At the robot's tool end a small gear sits in the wrist's bore. This part clamps it there and guards the gap round the turning tool flange. Heights run from the front of the gear's mounting flange toward the tool.

- Gear: mounting flange 55 mm across; its body, 41 mm, stands forward through this part. Six M3 screws on a 48 mm circle, at 0°, 90°, 135°, 180°, 270° and 315°, come from the tool's side. Their heads are 5.5 mm across.
- Wrist: bore 55 mm, its front face at 6 mm, 60 mm across outside.
- Tool flange: 40 mm across, turning, with its face at 28 mm. Tools up to 50 mm across bolt flat against it and must not rub.
- The screws clamp with about 2.2 kN each. All that force must reach the gear.

It is exposed to handling and to oil from the workpieces. Quantity: 1,500 a year.

A thick ring clamps, and a thin skirt guards. Both are turned in one piece from C45 tube, then drilled, milled for the flutes and blackened.

The ring is 10 mm deep, with a 41.1 mm bore round the gear's body and six 3.4 mm holes. Its inner end is 54.8 mm across and enters the wrist's bore. The 59 mm band outside starts at 6.4 mm, so a gap of 0.4 mm stays at the wrist's face and the screws press on the gear alone.

The skirt is 57 mm outside and 54 inside. The screw heads reach 48 + 5.5 = 53.5 mm, so they just fit, and 7 mm stays free all round the turning flange. It ends at 26.5 mm, 1.5 short of the flange's face, so a tool can't rub on it.

Four shallow flutes, 0.6 mm deep, run up the skirt from its edge and leave 0.9 mm of wall.

The model, in build123d:

```python
"""J6 collar.

z = 0 is the front of the gear's mounting flange and the tool lies toward -z, so heights toward the tool are negative here.
WRIST_NECK, J6_COLLAR_END, J6_BAND and J6_SEAT count from the axis on which the wrist bends, 37 mm behind that face.
"""

import math
from collections import namedtuple
from build123d import *

LEAD_IN = 0.5
UNREAMED = 0.5  # a blind hole is drilled so much deeper than it is reamed
PITCH = {3: 0.5, 4: 0.7, 5: 0.8, 8: 1.25, 16: 1}
CLEARANCE = {3: 3.4, 4: 4.5, 5: 5.5, 8: 9}
WRIST_NECK = -43
J6_COLLAR_D, J6_COLLAR_END, J6_BAND = 57, -63.5, (-48, 59)  # the band under the neck: its lower edge and diameter
J6_FLUTES = (12, 0.6, 11, -15)  # four, up from the collar's edge: diameter, depth, length, and the angle of the first
J6_SEAT = -37
J6_RING = 10
MOTOR_SCREWS_AT = 135
Bearing = namedtuple("Bearing", "number bore outside width")
B684 = Bearing(684, 4, 9, 4)
B688 = Bearing(688, 8, 16, 5)
Cup = namedtuple("Cup", "size outside flange circle screws screw body reach output disc bolts teeth hub front rear grams")
Bolts = namedtuple("Bolts", "circle count start d length grade washers")  # a ring of screws in a cup gear's output
J5_BOLTS, J6_BOLTS = Bolts(18, 7, -90, 3, 10, "12.9", True), Bolts(14, 7, 90, 3, 8, "12.9", False)
CUP_14 = Cup(14, 55, 7, 48, 8, 3, 41, 16, 32, 8, (J5_BOLTS, J6_BOLTS), 5.5, 4.5, B688, B684, (135, 52, 38))


def polar(r, angle):
    return r * math.cos(math.radians(angle)), r * math.sin(math.radians(angle))


def bolt_circle(d, count, start=0):
    return [polar(d / 2, start + 360 * k / count) for k in range(count)]


def arcs(circles, inset=0):
    """Start, middle and end of each arc of an outline that runs anticlockwise round circles (u, v, r); hollow arcs have a negative r."""
    normals = [math.degrees(math.atan2(b[1] - a[1], b[0] - a[0]) - math.acos((a[2] - b[2]) / math.dist(a[:2], b[:2])))
               for a, b in zip(circles, circles[1:] + circles[:1])]
    found = []
    for (u, v, r), enter, leave in zip(circles, normals[-1:] + normals, normals):
        sweep = (leave - enter) % 360 if r > 0 else -((enter - leave) % 360)
        found.append([Vector(u, v) + Vector(polar(r - inset, enter + sweep * k / 2)) for k in range(3)])
    return found


def outline(circles, inset=0):
    bends = arcs(circles, inset)
    return Wire([edge for a, b in zip(bends, bends[1:] + bends[:1]) for edge in (Edge.make_three_point_arc(*a), Edge.make_line(a[2], b[0]))])


def corners(*points):
    """The circles that round the corners (u, v, r) of an anticlockwise polygon."""
    circles = []
    for before, (u, v, r), after in zip(points[-1:] + points, points, points[1:] + points[:1]):
        a, b = (Vector(before[:2]) - Vector(u, v)).normalized(), (Vector(after[:2]) - Vector(u, v)).normalized()
        centre = Vector(u, v) + (a + b) * (r / abs(a.cross(b).Z))
        circles.append((centre.X, centre.Y, math.copysign(r, b.cross(a).Z)))
    return circles


def oblong(u0, u1, v0, v1, r):
    return corners((u0, v0, r), (u1, v0, r), (u1, v1, r), (u0, v1, r))


def plate(width, length, r):
    return oblong(-width / 2, width / 2, -length / 2, length / 2, r)


def slab(circles, levels, plane=Plane.XY, low=0, high=0):
    """A loft of one outline through levels (height, inset), its end edges rounded by low and high."""
    body = Solid.make_loft([Pos(0, 0, height) * outline(circles, inset) for height, inset in levels], ruled=True)
    for radius, end in ((low, 0), (high, -1)):
        if radius:
            body = body.fillet(radius, body.faces().sort_by(Axis.Z)[end].edges())
    return plane * body


def prism(circles, start, end, plane=Plane.XY, inset=0, edge=0):
    return slab(circles, [(min(start, end), inset), (max(start, end), inset)], plane, edge, edge)


def turned(profile, plane=Plane.XY):
    """A half section (r, z) revolved about the plane's normal."""
    return plane * Solid.revolve(Face(Wire.make_polygon([(r, 0, z) for r, z in profile])), 360, Axis.Z)


def down(z, x=0, y=0):
    return Plane((x, y, z), (-1, 0, 0), (0, 0, -1))


def swung(plane, angle, at=(0, 0)):
    return Plane(plane.location * Pos(*at) * Rot(0, 0, angle))


Pocket = namedtuple("Pocket", "what plane shape height band", defaults=(0,))  # the plane is its floor; band: how far in from the wall the metal reaches
Boss = namedtuple("Boss", "what plane shape height spread")  # the plane is the floor round it; spread: how far out the metal reaches
Bore = namedtuple("Bore", "what plane d depth cored fit", defaults=(0, False))  # fit: H7, with a lead-in
Groove = namedtuple("Groove", "what plane r start end width depth")
Teeth = namedtuple("Teeth", "what plane r count tooth length")
Holes = namedtuple("Holes", "what plane kind places d depth through", defaults=(False,))  # kind: drill, tap, ream or sink


def hole_profile(holes):
    r, depth, point = holes.d / 2, holes.depth, math.tan(math.radians(31))
    if holes.through or holes.kind == "sink":
        return [(0, 0), (r, 0), (r, -depth), (0, -depth)]
    if holes.kind == "drill":
        return [(0, 0), (r, 0), (r, -depth), (0, -depth - r * point)]
    core, below = (r - PITCH[holes.d] / 2, 3 * PITCH[holes.d]) if holes.kind == "tap" else (r - 0.1, UNREAMED)
    return [(0, 0), (r, 0), (r, -depth), (core, -depth), (core, -depth - below), (0, -depth - below - core * point)]


def tooth_gap(teeth):
    """The circles of one groove on +x: its root, a rounded tip, two corners in the air, and the other tip."""
    r, tooth = teeth.r, teeth.tooth
    across = tooth.groove / 2 + tooth.flare + tooth.tip
    along = math.sqrt((r - 0.9 * tooth.tip) ** 2 - across ** 2)
    right = [(along, -across, -tooth.tip), (along + 2.5 * tooth.tip, -across - tooth.tip / 2, tooth.tip)]
    return [(r - tooth.depth + tooth.groove / 2, 0, tooth.groove / 2), *right, *[(u, -v, radius) for u, v, radius in right[::-1]]]


def removed(cut):
    """The metal that a feature takes away."""
    if isinstance(cut, Holes):
        return [turned(hole_profile(cut), swung(cut.plane, 0, at)) for at in cut.places]
    if isinstance(cut, Bore):
        r, lead = cut.d / 2, LEAD_IN * cut.fit
        return [turned([(0, 0), *[(r + lead, 0)] * cut.fit, (r, -lead), (r, -cut.depth), (0, -cut.depth)], cut.plane)]
    if isinstance(cut, Teeth):
        return [prism(tooth_gap(cut), 0, -cut.length, swung(cut.plane, 360 * k / cut.count)) for k in range(cut.count)]
    if isinstance(cut, Boss):
        r = cut.shape[0][2]
        return [turned([(r, 0), (r + cut.spread, 0), (r + cut.spread, cut.height), (r, cut.height)], cut.plane)]
    if isinstance(cut, Groove):
        with BuildSketch() as slot:
            SlotArc(Edge.make_circle(cut.r, start_angle=cut.start, end_angle=cut.end), cut.width)
        return [cut.plane * Solid.extrude(slot.face(), (0, 0, -cut.depth))]
    shape, height = (cut.shape, cut.height) if isinstance(cut, Pocket) else (plate(cut.width, cut.length, 1), 6)
    return [prism(shape, 0, height, cut.plane)]


def machined(blank, cuts):
    with BuildPart() as piece:
        add(blank)
        for cut in cuts:
            add(removed(cut), mode=Mode.SUBTRACT)
    return piece.part


Round = namedtuple("Round", "outside inside cuts mouth flare", defaults=((), (), LEAD_IN, 0))  # outside, inside: heights and diameters in turn, from below; flare: radius of the upper mouth


def contour(steps, outward, end=LEAD_IN):
    """The points (r, z) of a stepped shaft (outward 1) or bore (-1), each edge that stands out chamfered."""
    heights, radii, points = steps[::2], [d / 2 for d in steps[1::2]], []
    for k, r in enumerate(radii):
        for z, beside, way in ((heights[k], k - 1, 1), (heights[k + 1], k + 1, -1)):
            rise = outward * (r - radii[beside]) if 0 <= beside < len(radii) else None
            size = round(min(end if rise is None else min(LEAD_IN, 0.4 * rise), 0.3 * (heights[k + 1] - heights[k])), 1)
            points += [(r - outward * size, z), (r, z + way * size)][::way] if size > 0 else [(r, z)]
    return points


def half_section(piece):
    bore = contour(piece.inside, -1, piece.mouth) if piece.inside else [(0, piece.outside[0]), (0, piece.outside[-1])]
    if piece.flare:
        r, top = piece.inside[-2] / 2, piece.inside[-1]
        bore[-2:] = [(r, top - piece.flare), (r + piece.flare, top)]
    return contour(piece.outside, 1, min(LEAD_IN, piece.mouth)), bore


def revolved(profile):
    with BuildPart() as piece:
        with BuildSketch(Plane.XZ):
            Polygon(*profile, align=None)
        revolve(axis=Axis.Z)
    return piece.part


J6_THROUGH, J6_BENCH = bolt_circle(CUP_14.circle, 4), bolt_circle(CUP_14.circle, 2, MOTOR_SCREWS_AT)  # four screws that run on into the wrist, and two that hold the gear to the motor's adapter behind it
J6_COLLAR = Round((J6_COLLAR_END - J6_SEAT, J6_COLLAR_D, J6_BAND[0] - J6_SEAT, J6_BAND[1], WRIST_NECK - J6_SEAT - 0.4, CUP_14.outside - 0.2, 0),
                  (J6_COLLAR_END - J6_SEAT, J6_COLLAR_D - 3, -J6_RING, CUP_14.body + 0.1, 0),
                  [Holes("gear screws", down(-J6_RING), "drill", [(-x, y) for x, y in J6_THROUGH + J6_BENCH], CLEARANCE[CUP_14.screw], J6_RING, True),
                   *[Bore("flute", down(J6_COLLAR_END - J6_SEAT, *at), J6_FLUTES[0], J6_FLUTES[2])
                     for at in bolt_circle(J6_COLLAR_D + J6_FLUTES[0] - 2 * J6_FLUTES[1], 4, J6_FLUTES[3])]], 0.3)
piece = J6_COLLAR

outside, inside = half_section(piece)

result = machined(revolved(outside + inside[::-1]), piece.cuts)
```
